Four thin discs in a fluorescence spectrophotometer sit on motor or solenoid shafts: two slit discs, a filter wheel and a shutter blade. One hub design shall carry them all, 1,200 a year.

Distances in mm from the drive's mounting face:

- Shaft: 4.98 diameter, ending at 22; a flat, 2 off the axis, runs from 7 to 22.
- Slit disc, 0.2 foil: the hub starts at 8.1 and lies beyond it. It passes a 23 hole in a wall that ends at 17.
- Filter wheel and shutter blade, 2 and 1 thick: the hub ends at 21 and lies between disc and drive. A plate covers the drive up to 5.
- Every disc has two 2.4 holes, 17 apart, for M2 screws.
- Slit discs and filter wheel find zero when something on the hub meets a 3 mm pin at 15.5 radius. The pin is free from 17 to 22.7 at the slit discs and from 5 to 14 at the filter wheel.
- Stall torque: 0.18 N m.

The same hub has to work facing either way, and that fixes where its set screw goes. I put the M3 hole 12 mm from the disc's face. On a slit disc the screw then lies at 8.1 + 12 = 20.1 mm: its 3 mm width clears the wall by 1.6 mm and ends 0.4 mm short of the shaft's end. Turned round, it lies at 21 - 12 = 9 mm, where its full width still bears on the flat.

A long set screw, 16 mm, stands out of the boss and doubles as the homing arm. At stall it meets the pin with 0.18/0.0155 = 12 N. The shutter takes a short one.

The part is turned from 6061-T6 with a reamed 5 mm bore. Its flange is 22 mm across, so it passes the 23 mm hole with 0.5 mm all round, and 3 mm thick for the two M2 threads. The 12 mm boss gives the set screw 3.5 mm of thread. At 15 mm long, the turned hub stops 1 mm above the drive's plate.

The model, in CadQuery:

```python
"""Hub. z = 0 is the face that the disc lies on, and z rises along the boss.

From the drive's mounting face, z = 0 lies at 8.1 on a slit disc, with z pointing
away from the drive, and at 21 on filter wheel and shutter, with z pointing to it.
"""

import cadquery as cq

HUB_L = 15
HUB_SCREWS = [(s * 8.5, 0) for s in (-1, 1)]
HUB_OUTLINE = [(11, 0), (11, 3), (6, 3), (6, HUB_L - 0.4), (5.6, HUB_L)]

# A closed outline of radius and z, revolved about z.
hub = (
    cq.Workplane("XZ")
    .polyline([(0, 0), *HUB_OUTLINE, (0, HUB_L)])
    .close()
    .revolve(360, (0, 0, 0), (0, 1, 0))
)

# Reamed bore and tapped screw holes in the flange
hub = (
    hub.faces("<Z")
    .workplane(origin=(0, 0, 0))
    .hole(5)
    .faces("<Z")
    .workplane(origin=(0, 0, 0))
    .pushPoints(HUB_SCREWS)
    .hole(2, 3)
)

# Tapped set screw hole, from the +y side into the bore
set_screw = (
    cq.Workplane("XZ", origin=(0, 6, 12))
    .workplane(offset=-0.5)
    .circle(3 / 2)
    .extrude(5 + 0.5)
)

result = hub.cut(set_screw)
```
